- Holds two bought plain bushes in line, in which a vertical 12 mm rod slides through an instrument's deck.
- The bushes are 14.03 mm outside and 15 mm long, for a press fit.
- Deck: 15 mm thick, with a 20 mm bore on the rod's axis. The datum is its underside; the part goes in from below. Liquid may lie around the raised collar at the bore's top.
- A return spring of 26 mm outside diameter hangs beside it, its axis 28 mm from the rod's. The spring's anchor on the deck is 8 mm across, on the same axis.
- A cylinder's pocket begins 29.75 mm from the rod's axis.
- Load: a tilting moment of 9.9 N m from the rod.
- 600 a year.

The moment becomes a pair of side forces on the bushes, so distance between them pays. The deck alone is too thin for two. The housing therefore runs 48 mm below it and fills its bore above. With the bushes 1 mm inside the ends, their centres are 46 mm apart: 9,900 / 46 = 215 N on each, or 1.2 MPa on 12 x 15 mm.

It is turned from 6061-T6. Spigot, flange face and the whole 14 mm bore are cut in one chucking, which keeps the rod square to the deck. The spigot is 19.97 mm across and ends flush with the collar, above any liquid.

The body is only 22 mm across, so it passes the spring with about 4 mm to spare. The flange, 42 x 6 mm, clears the anchor by about 3 mm. It has four holes for M4 screws on a 32 mm circle, where the heads just clear the body.

The part in FreeCAD (millimetres):

```python
"""Rod guide."""

import math

import FreeCAD as App
import Part
from FreeCAD import Vector

DECK_T = 12
DECK_RIM = 3
DECK_PLATE = DECK_T + DECK_RIM
GUIDE_D, GUIDE_L, GUIDE_FLANGE, GUIDE_SPIGOT, GUIDE_PCD, BUSH = 22, 48, (42, 6), 20, 32, (14, 15)
CLEARANCE = {2.5: 2.9, 3: 3.4, 4: 4.5, 5: 5.5, 6: 6.6, 8: 9, 10: 11}
FIT = 0.03


def ring(d, count, first=0):
    return [(d / 2 * math.cos(a), d / 2 * math.sin(a)) for a in (math.radians(first + 360 * k / count) for k in range(count))]


def drill(shape, points, d, depth):
    return shape.cut([Part.makeCylinder(d / 2, depth, Vector(x, y, -depth)) for x, y in points])


def spun(*points):
    """Turns a profile of (radius, z) about the z axis."""
    corners = [Vector(x, 0, z) for x, z in points]
    face = Part.Face(Part.makePolygon(corners + corners[:1]))
    return face.revolve(Vector(0, 0, 0), Vector(0, 0, 1), 360)


(flange, t), r, spigot = GUIDE_FLANGE, GUIDE_D / 2, (GUIDE_SPIGOT - FIT) / 2
guide = spun((BUSH[0] / 2 + 0.5, -GUIDE_L), (r - 0.5, -GUIDE_L), (r, 0.5 - GUIDE_L), (r, -t), (flange / 2, -t), (flange / 2, 0), (spigot, 0), (spigot, DECK_PLATE - 0.5),
             (spigot - 0.5, DECK_PLATE), (BUSH[0] / 2 + 0.5, DECK_PLATE), (BUSH[0] / 2, DECK_PLATE - 0.5), (BUSH[0] / 2, 0.5 - GUIDE_L))
guide = drill(guide, ring(GUIDE_PCD, 4, 45), CLEARANCE[4], t)

result = guide
Part.show(result)
```
